- Job: tie a robot's sheet deck to the side of a frame rail, halfway along the ledge beside its cargo box.
- Datum: the corner where the rail's upright face (x = 0) meets the deck's top (z = 0), at the ledge's middle (y = 0).
- The rail is 20 mm high, with a 6 mm slot for M5 nuts along z = 10. Nuts can stand anywhere in it.
- The deck has M4 threads from below at x = 47, y = ±60.
- Room: another rail begins at x = 60 and may move 1 mm inward. Hatches begin at y = ±82. Nothing may rise above z = 20.
- Load: 100 N up or down through the two deck threads, as when someone leans on the ledge.
- It stands in rain. Sixty are needed a year.

Two faces at a right angle, with a light load, call for a folded angle. I laser-cut it from 1.5 mm 5052 sheet, which folds well and stands rain, and give it one fold with a 1.5 mm inside radius.

The foot is 58 mm wide, which leaves 2 mm to the next rail, or 1 mm when that rail has moved in. The upright leg is 19 mm high and stays below the 20 mm limit. At 160 mm long, the bracket clears each hatch by 2 mm.

Four 5.5 mm holes at y = ±21 and ±63 spread the pull along the rail's slot. Two 4.5 mm holes in the foot meet the deck's threads.

Pushed up, the foot is loaded 46 mm from the leg: 4.6 N m. The leg keeps 138 mm beside its four holes, so 138 x 1.5² / 6 = 52 mm³ and 89 MPa. The alloy yields at about twice that.

The model, in CadQuery:

```python
"""Ledge bracket."""

import cadquery as cq

SIDES = (1, -1)
CLEAR = {3: 3.4, 4: 4.5, 5: 5.5, 6: 6.6, 8: 9}  # clearance holes, ISO 273
SHEET, BEND = 1.5, 1.5  # folded sheet and its inside radius
RAIL = 20
DECK_W = 460
BOX_W = 300
WALL_X = DECK_W / 2
LEDGE_X, LEDGE_HALF, LEDGE_SCREWS = (BOX_W / 2, WALL_X - RAIL - 2), 80, (-63, -21, 21, 63)
LEDGE_FOOT = (197, 60)

width = LEDGE_X[1] - LEDGE_X[0]
height = RAIL - 1

part = (
    cq.Workplane("XZ")
    .polyline([(0, height), (0, 0), (width, 0), (width, SHEET), (SHEET, SHEET), (SHEET, height)])
    .close()
    .extrude(LEDGE_HALF, both=True)
)
part = part.edges(cq.selectors.NearestToPointSelector((0, 0, 0))).fillet(BEND + SHEET)
part = part.edges(cq.selectors.NearestToPointSelector((SHEET, 0, SHEET))).fillet(BEND)

result = (
    part.copyWorkplane(cq.Workplane("YZ"))
    .pushPoints([(y, RAIL / 2) for y in LEDGE_SCREWS])
    .circle(CLEAR[5] / 2)
    .cutBlind(SHEET)
    .copyWorkplane(cq.Workplane("XY"))
    .pushPoints([(LEDGE_FOOT[0] - LEDGE_X[0], k * LEDGE_FOOT[1]) for k in SIDES])
    .circle(CLEAR[4] / 2)
    .cutBlind(SHEET)
)
```
